On the motor's side, a conveyor's drive roller hangs on a slide in the aluminium side wall. A spindle moves this slide to square the roller. The motor hides the wall up to 260 mm behind the roller axis, so the spindle is reached through a window at 310 mm. Design the slide.

Its channel is 44 mm high and 19.3 mm deep, behind a 3 mm lip with a 22 mm mouth. The wall ends at the roller axis; beyond it a cap leaves 43 mm of room with a round end.

The M8 spindle lies 12.65 mm from the wall's inner face. Its tip stands 230 mm behind the axis, and the slide without the shaft must be able to move 30 mm toward the window. Before that move nothing may reach further back than 264 mm, as the spindle's hexagon begins at 294 mm.

A bearing housing, 78 mm in diameter, bolts to the inner side with two M6 threads, 32 mm before and behind the axis. It must not rub on the wall. A turning sleeve of 25 mm diameter passes through on the axis. It also passes through a 28 mm hole in wall and cap, so with the shaft in place the slide can move only 1.5 mm toward the window.

Belt and gearbox push the slide toward the spindle with up to 1,800 N. Oily surroundings; 100 a year.

The spindle can only be reached beyond the motor, so the holder is a bar 302 mm long: 260 mm back to the spindle and 42 mm forward into the cap. It is milled from 6061 and anodised, because bare aluminium would gall in the aluminium channel.

The body is 43.6 mm high and 18.9 mm thick, which leaves 0.4 mm of play. A 21.6 mm rib fills the channel's mouth and stands 0.5 mm proud of the wall, so the bearing housing bolts to the rib and slides clear of the wall.

The heel has 20 mm of M8 thread. In front of it, toward the roller, a slot, 40 mm long and 17 mm high, gives the spindle's tip room for the 30 mm of travel without the shaft. The two legs beside the slot have about 520 mm², so 1,800 N presses them with only 3.5 MPa.

A 28 mm hole clears the turning sleeve by 1.5 mm. The two M6 screws are countersunk in the back, so that no head catches in the channel.

The part in build123d (millimetres):

```python
"""Long drive holder."""

from build123d import *

CLEAR = {4: 4.5, 5: 5.5, 6: 6.6, 8: 9, 10: 11, 16: 17.5}  # clearance holes
SUNK_HEAD = 2.24  # ISO 10642: head over thread diameter
PLAY = 0.4  # between sliding profiles
LENGTH = 1800
SIDE_T = 25
WALL = 2.7
CHANNEL_H, CHANNEL_MOUTH, CHANNEL_LIP = 44, 22, 3
DRIVE_WINDOW = 228
MOTOR_WINDOW = 310  # on the left the drive end's window lies beyond the motor
CHANNEL_W = SIDE_T - WALL - CHANNEL_LIP
CHANNEL_U = CHANNEL_LIP + CHANNEL_W / 2
HOUSING_SCREW_R = 32
SHAFT_PASSAGE = 28
RIB_PROUD, POCKET_L, HOLDER_GAP, HOLDER_THREAD = 0.5, 43, 50, 20
HOLDER_SLOT = 17
HOLDER_SLOT_R = 5.5
HOLDER_CORNER = 2
TAKE_UP, RESERVE = 30, 10  # the slide's travel toward the window, and how far the spindle's tip stands out of the thread
SPINDLE_D = 8
SPINDLE_TIP = HOLDER_GAP + HOLDER_THREAD + RESERVE
HOLDER_H, HOLDER_BACK = CHANNEL_H - PLAY, SIDE_T - WALL - PLAY / 2
RIB_W, RIB_ROOT = CHANNEL_MOUTH - PLAY, CHANNEL_LIP + PLAY / 2
DRIVE_HOLDER, LONG_HOLDER = [(window - HOLDER_GAP, POCKET_L - 1) for window in (DRIVE_WINDOW, MOTOR_WINDOW)]
SIDES = (1, -1)  # both ways from the axis
CUT = Mode.SUBTRACT


def facing(point, way, x_dir=None):
    """A place at point whose z axis runs along way."""
    return Plane(origin=point, z_dir=way, x_dir=x_dir).location


def area(x0, x1, y0, y1, radius=0):
    """A rectangle between two pairs of coordinates."""
    with BuildSketch() as sketch:
        with Locations(((x0 + x1) / 2, (y0 + y1) / 2)):
            if radius:
                RectangleRounded(x1 - x0, y1 - y0, radius)
            else:
                Rectangle(x1 - x0, y1 - y0)
    return sketch.sketch


def holder_outline(heel, nose):
    with BuildSketch() as outline:
        add(area(-heel, nose - HOLDER_H / 2, -HOLDER_H / 2, HOLDER_H / 2))
        chamfer(outline.vertices().group_by(Axis.X)[0], HOLDER_CORNER)
        with Locations((nose - HOLDER_H / 2, 0)):
            Circle(HOLDER_H / 2)
    return Plane.YZ * outline.sketch


def holder_slot(heel):
    """The spindle's tip runs in it, and stops at its end."""
    return Plane.YZ * area(HOLDER_THREAD - heel, SPINDLE_TIP + TAKE_UP - HOLDER_GAP - heel, -HOLDER_SLOT / 2, HOLDER_SLOT / 2, HOLDER_SLOT_R)


def slide(outline):
    """What runs in the profile's channel, with a rib in its mouth. x = 0 is the profile's inner face."""
    with BuildPart() as blank:
        extrude(Pos(-RIB_PROUD, 0, 0) * outline, amount=RIB_PROUD + HOLDER_BACK, dir=(1, 0, 0))
        with Locations(*[(0, 0, e * (RIB_W + CHANNEL_H) / 2) for e in SIDES]):
            Box(2 * RIB_ROOT, LENGTH, CHANNEL_H, mode=CUT)  # rebates for the channel's lips
    return blank.part


def housing_holder(heel, nose):
    """With the spindle's thread, the shaft's passage and the screws of the bearing housing. The origin is on the roller axis."""
    blank, slot = slide(holder_outline(heel, nose)), holder_slot(heel)
    with BuildPart() as holder:
        add(blank)
        extrude(slot, amount=SIDE_T, both=True, mode=CUT)
        with Locations(facing((CHANNEL_U, -heel, 0), (0, -1, 0))):
            Hole(SPINDLE_D / 2, HOLDER_THREAD + 1)  # M8
        with Locations(Plane.YZ):
            Hole(SHAFT_PASSAGE / 2)
        with Locations(*[facing((HOLDER_BACK, e * HOUSING_SCREW_R, 0), (1, 0, 0)) for e in SIDES]):
            CounterSinkHole(CLEAR[6] / 2, SUNK_HEAD * 6 / 2, counter_sink_angle=90)
    return holder.part


result = housing_holder(*LONG_HOLDER)
```
